A complete throwaway tray takes 96 liquid samples through one thermal cycler run.

- Block: 8 × 12 pockets on 9 mm centres, 6.0 mm across at the top face, 17° included, 11.5 mm deep. Wells bear on pocket sides; all else stays 1 mm above that face.
- Key: 5 mm tall, 45° face 12 mm diagonally outward from corner well A12's centre. A tray turned round must foul it.
- Footprint: within 127.76 × 85.48 mm, grid centred.
- Closure: film, or caps whose plugs enter 2.5 mm into a 5.46 ± 0.10 mm bore, pressed with 30 N each.
- Wells: 200 µl under a cap; floor 20.2 ± 0.1 mm below the mouth; 50 µl follows the block within an 8 s time constant.
- Loads: 300 N lid over all wells at 100 °C; 2,000 × g in matching pockets. One empty run at 121 °C.
- Sides for gripping: 6 mm high or more.
- Quantity: 2,000,000 a year.

Heat wants a thin well wall and the 30 N cap wants a strong one. A 0.25 mm cone takes about 4.8 s of the 8 s and sees 16 MPa round the wall under a cap, about half of polypropylene's yield.

At this volume I injection mould everything in one shot of medical polypropylene, which also stands 121 °C empty. Every upright face is drafted for a straight pull. Twenty-four gates, one amid every four wells, give every cone an equally short feed; their 0.2 mm pips stay below the 0.5 mm rims that film seals on.

The cone copies the pocket and its round tip hangs 0.5 mm clear. A 0.43 mm barrel above it holds the cap bore. The 1 mm deck is stiffened by a 7.6 mm skirt that ends 1.6 mm above the block. An 8 mm bevel at A12 clears the key.

The 0.4 mm floor puts well depth at 20.3 mm, on the upper limit, so the well pins need correcting by 0.1 mm.

The model, in CadQuery:

```python
"""Plate, centred on its grid: z = 0 at the wells' tips, 11 mm below the block's top face; row A at -X, column 12 at +Y."""

import cadquery as cq
from math import cos, radians, sin, sqrt, tan

ROWS, COLUMNS, PITCH = 8, 12, 9
WIDTH, LENGTH, HEIGHT = 84, 124.4, 20.7  # over the lip, and from tip to rim
SKIRT_HEIGHT, SKIRT_DRAFT = 7.6, 2  # its foot stays clear of the block that the cones sit in
LIP_OUT, LIP_HEIGHT = 0.4, 1.4
CUT_CORNER = 8  # keys the plate at A12
CORNER_R, EDGE_R = 1.5, 0.5
WALL = 1  # of deck and skirt
INSIDE_CORNER_R = 0.6  # of the skirt
ROOT_R = 0.25  # at the roots of skirt and lip
CONE_ANGLE = 17  # included
SHOULDER_D, CONE_LENGTH = 6, 11  # the cone bears in its pocket before the tip does
BARREL_DRAFT = 1
RIM_D, RIM_HEIGHT, RIM_DRAFT = 7, 0.5, 5  # the land that film seals on
ROOT_CHAMFER = 0.2  # where barrel and rim meet the deck
BORE_D, BORE_DRAFT = 5.46, 1  # seat for the plugs of standard 0.2 ml cap strips
LEAD_IN, LEAD_ANGLE = 0.5, 20
CONE_WALL = 0.25  # thin, to pass heat
FLOOR = 0.4
GATE_PITCH, GATE_ROWS, GATE_COLUMNS = 2 * PITCH, ROWS // 2, COLUMNS // 2  # on the deck, not under it
GATE_D, PIP_HEIGHT, PIP_DRAFT = 0.6, 0.2, 30  # each breaks off at a pip, below the rims' sealing plane
DECK_TOP = HEIGHT - RIM_HEIGHT
DECK_UNDER = DECK_TOP - WALL
SKIRT_FOOT = DECK_TOP - SKIRT_HEIGHT
MOUTH_D = BORE_D + 2 * LEAD_IN * tan(radians(LEAD_ANGLE))
HALF_CONE = radians(CONE_ANGLE / 2)
APEX = CONE_LENGTH - SHOULDER_D / 2 / tan(HALF_CONE)  # where the outer cone would come to a point


def slope(degrees):
    return tan(radians(degrees))


def outline(inset, corner_r=CORNER_R):
    """The plate's plan, so far inside the edge of the lip."""
    return (
        cq.Sketch()
        .rect(WIDTH - 2 * inset, LENGTH - 2 * inset)
        .vertices("<X and >Y")
        .chamfer(CUT_CORNER - inset * (2 - sqrt(2)))
        .reset()
        .vertices()
        .fillet(corner_r)
    )


def round_tip(apex, z):
    """The middle and end of the arc that rounds a cone off at height z; it ends where it meets the flank."""
    radius = (z - apex) / (1 / sin(HALF_CONE) - 1)
    middle = (radians(90) + HALF_CONE) / 2
    return [(radius * cos(a), z + radius * (1 - sin(a))) for a in (middle, HALF_CONE)]


def well_body():
    """One well, still solid: tip, cone, barrel, its root in the deck, and the sealing rim."""
    root_r = SHOULDER_D / 2 + (DECK_UNDER - CONE_LENGTH) * slope(BARREL_DRAFT)
    rim_r = RIM_D / 2
    in_deck = (RIM_D + WALL) / 2
    barrel, rim = radians(BARREL_DRAFT), radians(RIM_DRAFT)
    return (
        cq.Workplane("XZ")
        .moveTo(0, 0)
        .threePointArc(*round_tip(APEX, 0))
        .lineTo(SHOULDER_D / 2, CONE_LENGTH)
        .lineTo(root_r - ROOT_CHAMFER * sin(barrel), DECK_UNDER - ROOT_CHAMFER * cos(barrel))
        .lineTo(root_r + ROOT_CHAMFER, DECK_UNDER)
        .lineTo(in_deck, DECK_UNDER)
        .lineTo(in_deck, DECK_TOP)
        .lineTo(rim_r + ROOT_CHAMFER, DECK_TOP)
        .lineTo(rim_r - ROOT_CHAMFER * sin(rim), DECK_TOP + ROOT_CHAMFER * cos(rim))
        .lineTo(rim_r - RIM_HEIGHT * slope(RIM_DRAFT), HEIGHT)
        .lineTo(0, HEIGHT)
        .close()
        .revolve(360, (0, 0, 0), (0, 1, 0))
        .val()
    )


def well_bore():
    """The room for the sample: round floor, cone, cap seat and lead-in."""
    apex = APEX + CONE_WALL / sin(HALF_CONE)
    seat_z = HEIGHT - LEAD_IN
    rise = (BORE_D / 2 - (seat_z - apex) * slope(BORE_DRAFT)) / (tan(HALF_CONE) - slope(BORE_DRAFT))
    knee = (rise * tan(HALF_CONE), apex + rise)  # where the cone runs into the barrel
    return (
        cq.Workplane("XZ")
        .moveTo(0, FLOOR)
        .threePointArc(*round_tip(apex, FLOOR))
        .lineTo(*knee)
        .lineTo(BORE_D / 2, seat_z)
        .lineTo(MOUTH_D / 2, HEIGHT)
        .lineTo(0, HEIGHT)
        .close()
        .revolve(360, (0, 0, 0), (0, 1, 0))
        .val()
    )


foot, body, bore = cq.Workplane("XY", origin=(0, 0, SKIRT_FOOT)), well_body(), well_bore()

# Skirt and deck
plate = (
    foot.placeSketch(outline(LIP_OUT))
    .extrude(SKIRT_HEIGHT, taper=SKIRT_DRAFT)
    .faces(">Z")
    .edges()
    .fillet(EDGE_R)
)

# Lip round the skirt's foot
plate = plate.union(foot.placeSketch(outline(0)).extrude(LIP_HEIGHT, taper=SKIRT_DRAFT))
ledge = plate.faces("|Z").faces(">Z[-2]").val()
plate = plate.newObject(ledge.innerWires()[0].Edges()).fillet(ROOT_R)

# Open underside
plate = plate.cut(
    foot.placeSketch(outline(LIP_OUT + WALL, INSIDE_CORNER_R)).extrude(SKIRT_HEIGHT - WALL, taper=SKIRT_DRAFT)
)
plate = plate.faces("|Z").faces(">Z[-2]").edges().fillet(ROOT_R)

# Wells
wells = cq.Workplane("XY").rarray(PITCH, PITCH, ROWS, COLUMNS)
plate = plate.union(wells.eachpoint(lambda loc: body.moved(loc)))
plate = plate.cut(wells.eachpoint(lambda loc: bore.moved(loc)))

# Gate pips
pips = (
    cq.Workplane("XY", origin=(0, 0, DECK_TOP))
    .rarray(GATE_PITCH, GATE_PITCH, GATE_ROWS, GATE_COLUMNS)
    .circle(GATE_D / 2 + PIP_HEIGHT * slope(PIP_DRAFT))
    .extrude(PIP_HEIGHT, taper=PIP_DRAFT)
)

result = plate.union(pips)
```
